Job: keep the two caps of a wing spar apart and carry the shear between them. Distances run outward from the wing's root face; heights are from the root's chord line.

The upper cap's inner face falls in a straight line from +26.4 at 0 to −3.5 at 1504. The lower cap's falls in a straight line too, from −13.8 to −29.7. Caps are 15 mm wide. The root rib ends at 6 and the tip rib begins at 1486.

Six ribs, each 3 mm thick, cross the spar at 394, 574, 749, 934, 1124 and 1304. They are slotted from below and need the upper third of your depth. Two more ribs near 200 stop behind you. The wing's limit load is 520 N upward at 700. Dry, closed wing. 60 a year.

A web this long and slender wants a light sheet that glues well along its edges, so I take 3 mm birch plywood and laser-cut it in one length of 1,480 mm. It tapers from 40 mm deep at the root to 26 mm at the tip. Both long edges are straight because the caps are, with 0.05 mm left for glue at each.

The four crossing ribs from 749 outward get slots 3.2 mm wide, open at the top and a third of the depth. Rib and web then lock like an egg crate, and the slots space the ribs. Elsewhere the web stays whole.

The ribs at 394 and 574 get no slots. One at 574 would leave 23 mm where the full 520 N passes: 520/(3 × 23) = 7.5 MPa on average. A slot leaves a free edge, which carries none, so the peak would be 1.5 times that, 11.3 MPa. Birch plywood takes about 9.5 MPa in its plane, and a glued rib in the gap adds little, as the shear would have to cross its plies. A slotted web would therefore be overloaded by 19% here, and at 394, where 24.3 mm would remain, it would be over too, at 10.7 MPa.

I ask the ribs' designer to split those two ribs at the web: the 3.2 mm slot in each must run on up through the 12 mm that joins its halves, or the rib won't go on. The halves are glued to the web's faces. The rear spar's slots place the rear ones, and the front ones are set in line with them. The web is whole at 574, 35 mm deep, and with a cap glued to each edge it carries the shear almost evenly: 520/(3 × 35) = 5.0 MPa, or 7.4 MPa at 1.5 times the limit load. This station still belongs in the static test.

Of the slots that remain, the one at 749 is loaded most. It lies outboard of the lift's centre, so about half the lift, 260 N, passes through the 22 mm left there: 1.5 × 260/(3 × 22) = 5.9 MPa at the peak, or 8.9 MPa at 1.5 times the limit load.

CAD program (build123d, mm):

```python
"""Spar web. x runs outward from the aircraft's middle, with the wing's root face at 226; z runs up, with the root's chord line at 280."""

import math
from build123d import *

BOND = 0.15  # glue line
SEAM = 0.15  # half the gap between the skins at the trailing edge
PLAY = 0.2  # what a slot is wider than its rib
RIB = 3
THICK_PLY = 6
WING_Z, ROOT_X, TIP_X, ROOT_CHORD, TIP_CHORD, DROOP = 280, 226, 1730, 340, 240, 0.8  # each wing falls toward its tip
SPAR_Y, SPAR_SHARE, WING_THICKNESS, WING_CAMBER, SKIN = 672, 0.3, 0.14, 0.02, 0.5
CAP = (15, 3)
RIB_X = [ROOT_X, 414, 443, 620, 800, 975, 1160, 1350, 1530, 1712]
FAR = 2500


def around(middle, size):
    return middle - size / 2, middle + size / 2


def patch(us, vs, radius=0, mode=Mode.SUBTRACT):
    """A rectangle between limits, in the open sketch."""
    with Locations((sum(us) / 2, sum(vs) / 2)):
        size = abs(us[1] - us[0]), abs(vs[1] - vs[0])
        RectangleRounded(*size, radius, mode=mode) if radius else Rectangle(*size, mode=mode)


def drop(x):
    return (x - ROOT_X) * math.tan(math.radians(DROOP))


def level_foil(x):
    """Leading edge, height, chord, thickness and camber at a station of the wing, before it droops."""
    chord = ROOT_CHORD + (TIP_CHORD - ROOT_CHORD) * (x - ROOT_X) / (TIP_X - ROOT_X)
    return SPAR_Y - SPAR_SHARE * chord, WING_Z, chord, WING_THICKNESS, WING_CAMBER


def wing_foil(x):
    nose, level, *shape = level_foil(x)
    return nose, level - drop(x), *shape


def foil_point(foil, u, side, inset=0.0, edge=SKIN + SEAM):
    """(y, z) at the share u of the chord on a NACA four-digit section with a blunt trailing edge."""
    nose, level, chord, thickness, camber = foil

    def rise(u):
        half = 5 * thickness * (0.2969 * u ** 0.5 - 0.126 * u - 0.3516 * u ** 2 + 0.2843 * u ** 3 - 0.1036 * u ** 4)
        middle = camber * (u * (0.8 - u) / 0.16 if u < 0.4 else (0.2 + 0.8 * u - u * u) / 0.36)
        return chord * (middle + side * half) + side * edge * u

    slope = math.atan2(side * (rise(u + 1e-6) - rise(u)), 1e-6 * chord) if u else math.pi / 2
    return nose + u * chord + inset * math.sin(slope), level + rise(u) - side * inset * math.cos(slope)


def height(foil, y, side, inset=0.0):
    u = (y - foil[0]) / foil[2]
    return foil_point(foil, u + (y - foil_point(foil, u, side, inset)[0]) / foil[2], side, inset)[1]


def cap_face(x, side):
    """The outer face of a spar cap: a straight line from root to tip, a glue line under the skin."""
    ends = [side * min(side * height(wing_foil(e), y, side, SKIN + BOND) for y in around(SPAR_Y, CAP[0])) for e in (ROOT_X, TIP_X)]
    return ends[0] + (ends[1] - ends[0]) * (x - ROOT_X) / (TIP_X - ROOT_X)


def web_joint(x):
    """The web is slotted for a rib to a third of its depth."""
    top, bottom = (cap_face(x, side) - side * CAP[1] for side in (1, -1))
    return top - (top - bottom) / 3


SPAR_X = (ROOT_X + THICK_PLY + 0.1, RIB_X[-1] - 0.1)


def web_blank(last):
    edge = lambda x, side: (x, cap_face(x, side) - side * (CAP[1] + 0.05))
    Polygon(edge(SPAR_X[0], -1), edge(last, -1), edge(last, 1), edge(SPAR_X[0], 1), align=None)


with BuildPart() as web:
    with BuildSketch(Plane.XZ):
        web_blank(SPAR_X[1])
        for x in RIB_X[5:-1]:  # the ribs at 620 and 800 are split at the web, which needs its whole depth there
            patch((x - PLAY / 2, x + RIB + PLAY / 2), (web_joint(x), FAR))
    extrude(amount=RIB / 2, both=True)

result = web.part
```
